- Holds four AA cells (14.5 × 50.5 mm) side by side in series, mouth down under a robot car's plate. Hands change them without tools, and they must not drop out.
- Datum: centre of the tray's back, which lies on the plate.
- Plate screws: M2.5 at x = ±23.25, y = 0, their washer heads under the cells, 7 mm wide and 1.5 mm high. The plate has a 5 mm relief hole at x = -7.75, y = 0.
- Contacts on the end walls, 10 mm from the back, 15.5 mm apart: 2 mm rivets that clamp 1.85 mm, including one 0.5 mm wire or tag. At one pole a spring and a tag share a rivet. Buttons stand 1.3 mm off the wall; pressed springs need 2 mm.
- Three spring wires cross from bay to bay; two 1.3 mm leads cross behind the cells.
- A circuit board's edge is at x = -32.2, 2 to 3.6 mm from the back.
- Each spring pushes with about 5 N.
- 2,000 a year, indoors.

Cells that hang need something to hang on, yet must come out by hand. Four lips in each bay stand 13.2 mm apart, past the cell's middle, and the walls spring aside as it snaps through. PP bears this: a 1.3 mm side wall moves 0.65 mm over 11.6 mm of height, about 1 % strain. Notches at the corners free the side walls.

A hanging cell's axis lies 9.8 mm from the back, in line with the contacts. Ramps guide its pip over the button's rim.

The tray is 63.8 × 57.5 × 15 mm. Its end walls are 54.6 mm apart at the contacts, for cell, button and pressed spring. One wall is spot-faced where a tag and a spring share a rivet.

The mould opens straight. Blades rise through slots in the floor to form lips and ramps, and end slides core the rivet holes. The gate's mark falls in the plate's relief hole. Slits pass the spring wires, and a channel in the back takes the leads.

The part in build123d (millimetres):

```python
"""Cell tray, drawn mouth up: its back is on z = 0 and it opens toward +z. In the car it hangs mouth down."""

from math import radians, tan
from build123d import *

SIDES = (-1, 1)
SCREW_HOLE = 2.8
END_PLAY = 0.1
TRAY_W, TRAY_L, TRAY_H, TRAY_Y = 63.8, 57.5, 15, 53
TRAY_FLOOR, TRAY_SIDE, TRAY_END, TRAY_DRAFT = 1.2, 1.3, 1.5, 0.5
BAY_PITCH, DIVIDER_T = 15.5, 1.1
DIVIDER_DIP, DIVIDER_DIP_H = 27, 3
CONTACT_Z, CONTACT_WALL = 10, TRAY_END - 0.15
FINGER_NOTCH, FINGER_NOTCH_H = 18, 3
CORNER_NOTCH, CORNER_NOTCH_H, CORNER_NOTCH_Y = 2.4, 8, 25.6
LIP_GAP, LIP_Z, LIP_LAND = 13.2, 12.8, 0.3
SIDE_LIP_Y, SIDE_LIP_L = 16.5, 13
DIVIDER_LIP_Y, DIVIDER_LIP_L = (16, 22), 4  # in turn from bay to bay, so that no two lie back to back
RAMP_W, RAMP_H, RAMP_Z = 3, 0.9, 12.5  # leads a cell's pip over the button's rim
BLADE_T, BLADE_OVER, SHUT_OFF = 1.1, 0.1, 3  # a slot in the floor under each lip and ramp lets the mould form it
LINK_SLIT, LINK_SLIT_Z = 1.7, 6.4
LEAD_WAY, LEAD_WAY_H, LEAD_WAY_WALL, LEAD_WAY_L = 3.2, 1.7, 0.8, 49
CELL_MARK, CELL_MARK_TIP, CELL_MARK_DEPTH = (9, 22), (4, 2), 0.2
PLUS_MARK, PLUS_MARK_Y, EJECTOR_D, EJECTOR_Y = (3.4, 1), 16, 4.8, 22
GATE_PAD_D = 5
WIRE_D = 0.5
RIVET_HOLE = 2.1
RIVET_SPOT_D = 4.2
BAYS = [(k - 1.5) * BAY_PITCH for k in range(4)]
TRAY_GATE = (BAYS[1], 0)
CONTACT_Y = TRAY_L / 2 - CONTACT_Z * tan(radians(TRAY_DRAFT)) - CONTACT_WALL
LEAD_WAY_Y = LEAD_WAY / 2 + 0.6 - CONTACT_Y
BUTTONS, MINUS_POLE = [(x, SIDES[k % 2]) for k, x in enumerate(BAYS)], (BAYS[-1], -1)
TRAY_RIVETS = [*BUTTONS, MINUS_POLE]
TAG_T = WIRE_D
UP = (Align.CENTER, Align.CENTER, Align.MIN)
TRAY_SCREWS = [(x, TRAY_Y) for x in (BAYS[0], BAYS[-1])]
TRAY_LEAN = tan(radians(TRAY_DRAFT))
TRAY_INSIDE_W = TRAY_W - 2 * (TRAY_SIDE + TRAY_H * TRAY_LEAN)


def wall_plane(x, y, toward):
    """An upright plane whose x runs from a wall into the bay, and whose y is the height."""
    return Plane((x, y, 0), (*toward, 0), (toward[1], -toward[0], 0))


def lips():
    """Each lip's plane at its crest, its length, and how far behind the crest its wall lies at that height."""
    rise, found = (LIP_Z - TRAY_FLOOR) * TRAY_LEAN, []
    for k, x in enumerate(BAYS):
        for s in SIDES:
            outside = x == s * BAYS[-1]
            y, length, wall = (SIDE_LIP_Y, SIDE_LIP_L, TRAY_INSIDE_W / 2 - BAYS[-1]) if outside else (DIVIDER_LIP_Y[k % 2], DIVIDER_LIP_L, (BAY_PITCH - DIVIDER_T) / 2)
            found += [(wall_plane(x + s * LIP_GAP / 2, end * y, (-s, 0)), length, wall + rise - LIP_GAP / 2) for end in SIDES]
    return found


def ramps():
    """Each ramp's plane, on the end wall at the height of its foot."""
    return [wall_plane(x, end * (CONTACT_Y + (RAMP_Z - CONTACT_Z) * TRAY_LEAN), (0, -end)) for x, end in BUTTONS]


def tray_blades():
    """The rooms under the lips and ramps: each follows its wall's draft, and leans by the shut-off angle on its three free sides."""
    rooms = [*[(plane, length, -back, LIP_Z) for plane, length, back in lips()], *[(plane, RAMP_W, 0, RAMP_Z) for plane in ramps()]]
    with BuildPart() as blades:
        for plane, length, wall, height in rooms:
            for z in (0, height):
                draft, lean = (height - z) * TRAY_LEAN, (height - z) * tan(radians(SHUT_OFF))
                with BuildSketch(Plane(plane.origin, plane.x_dir, (0, 0, 1)).offset(z)), Locations((wall - draft, 0)):
                    Rectangle(draft + BLADE_T + lean, length + 2 * (BLADE_OVER + lean), align=(Align.MIN, Align.CENTER))
            loft(ruled=True)
    return blades.part


inside_l = 2 * (CONTACT_Y - (CONTACT_Z - TRAY_FLOOR) * TRAY_LEAN)
spread = 2 * (TRAY_H - TRAY_FLOOR) * TRAY_LEAN
blades = tray_blades()
with BuildPart() as dividers:
    with BuildSketch(Plane.XY.offset(TRAY_FLOOR)), GridLocations(BAY_PITCH, 1, 3, 1):
        Rectangle(DIVIDER_T, inside_l + TRAY_END)
    extrude(amount=TRAY_H - TRAY_FLOOR, taper=TRAY_DRAFT)
    with BuildSketch(Plane.YZ), Locations((0, TRAY_H - DIVIDER_DIP_H / 2)):
        Trapezoid(DIVIDER_DIP, DIVIDER_DIP_H, 70, rotation=180)
    extrude(amount=TRAY_W / 2, both=True, mode=Mode.SUBTRACT)
with BuildPart() as tray:
    with BuildSketch():
        RectangleRounded(TRAY_W, TRAY_L, 0.8)
    extrude(amount=TRAY_H, taper=TRAY_DRAFT)
    with BuildSketch(Plane.XY.offset(TRAY_FLOOR)):
        Rectangle(TRAY_INSIDE_W, inside_l)
    with BuildSketch(Plane.XY.offset(TRAY_H)):
        Rectangle(TRAY_INSIDE_W + spread, inside_l + spread)
    loft(ruled=True, mode=Mode.SUBTRACT)
    add(dividers.part)
    # The sunk outline of a cell and a plus in each bay show its way round; the ejectors leave round marks, and a pad stays over the gate
    with BuildSketch(Plane.XY.offset(TRAY_FLOOR)):
        for x, end in BUTTONS:
            with Locations((x, 0)):
                Rectangle(*CELL_MARK)
                with GridLocations(1, 2 * EJECTOR_Y, 1, 2):
                    Circle(EJECTOR_D / 2)
            with Locations((x, end * (CELL_MARK[1] + CELL_MARK_TIP[1]) / 2)):
                Rectangle(*CELL_MARK_TIP)
            with Locations((x, end * PLUS_MARK_Y)), PolarLocations(0, 2, angular_range=180):
                Rectangle(*PLUS_MARK)
        with Locations(TRAY_GATE):
            Circle(GATE_PAD_D / 2, mode=Mode.SUBTRACT)
    extrude(amount=-CELL_MARK_DEPTH, mode=Mode.SUBTRACT)
    # Slits for the three links
    for x, end in ((-BAY_PITCH, 1), (0, -1), (BAY_PITCH, 1)):
        wall = lambda z: end * (CONTACT_Y + (z - CONTACT_Z) * TRAY_LEAN)
        with BuildSketch(Plane.YZ.offset(x)):
            corners = [(wall(LINK_SLIT_Z), LINK_SLIT_Z), (wall(TRAY_H), TRAY_H), (end * (CONTACT_Y - LINK_SLIT - 0.2), TRAY_H), (end * (CONTACT_Y - LINK_SLIT), LINK_SLIT_Z)]
            Polygon(*corners[::end], align=None)
        extrude(amount=DIVIDER_T, both=True, mode=Mode.SUBTRACT)
    # The two leads cross behind the middle bays, in a channel that opens into the outer ones
    with Locations((0, LEAD_WAY_Y, 0)):
        Box(2 * BAY_PITCH, LEAD_WAY + 2 * LEAD_WAY_WALL, LEAD_WAY_H + LEAD_WAY_WALL, align=UP)
        Box(LEAD_WAY_L, LEAD_WAY, LEAD_WAY_H, align=UP, mode=Mode.SUBTRACT)
    # Finger notches in the side walls, and notches at the corners that let these walls spring
    for s in SIDES:
        with BuildSketch(Plane.YZ.offset(s * TRAY_W / 2)):
            with Locations((0, TRAY_H - FINGER_NOTCH_H / 2)):
                Trapezoid(FINGER_NOTCH, FINGER_NOTCH_H, 70, rotation=180)
            with Locations((0, TRAY_H - CORNER_NOTCH_H / 2)), GridLocations(2 * CORNER_NOTCH_Y, 1, 2, 1):
                Trapezoid(CORNER_NOTCH, CORNER_NOTCH_H, 87, rotation=180)
        extrude(amount=2 * TRAY_SIDE, both=True, mode=Mode.SUBTRACT)
    # Lips with their lead-in, and the ramps to the buttons
    add(blades, mode=Mode.SUBTRACT)
    for plane, length, back in lips():
        root = -back - END_PLAY
        with BuildSketch(plane):
            Polygon((root, LIP_Z + root), (0, LIP_Z), (0, LIP_Z + LIP_LAND), (root, TRAY_H), align=None)
        extrude(amount=length / 2, both=True)
    with BuildSketch(*ramps()):
        Polygon((-END_PLAY, RAMP_Z), (RAMP_H, RAMP_Z), (RAMP_H, RAMP_Z + LIP_LAND), (-END_PLAY, TRAY_H), align=None)
    extrude(amount=RAMP_W / 2, both=True)
    with Locations(*[(x, 0) for x, _ in TRAY_SCREWS]):
        Hole(SCREW_HOLE / 2)
    with Locations(*[Pos(x, end * CONTACT_Y, CONTACT_Z) * Rot(90, 0, 0) for x, end in TRAY_RIVETS]):
        Cylinder(RIVET_HOLE / 2, 2 * TRAY_END, mode=Mode.SUBTRACT)
    # The minus pole's rivet holds a tag and a spring, so its wall is spot-faced by the tag's thickness
    with Locations(Pos(MINUS_POLE[0], -CONTACT_Y - CONTACT_WALL + TAG_T, CONTACT_Z) * Rot(90, 0, 0)):
        Cylinder(RIVET_SPOT_D / 2, TRAY_END, align=UP, mode=Mode.SUBTRACT)

result = tray.part
```
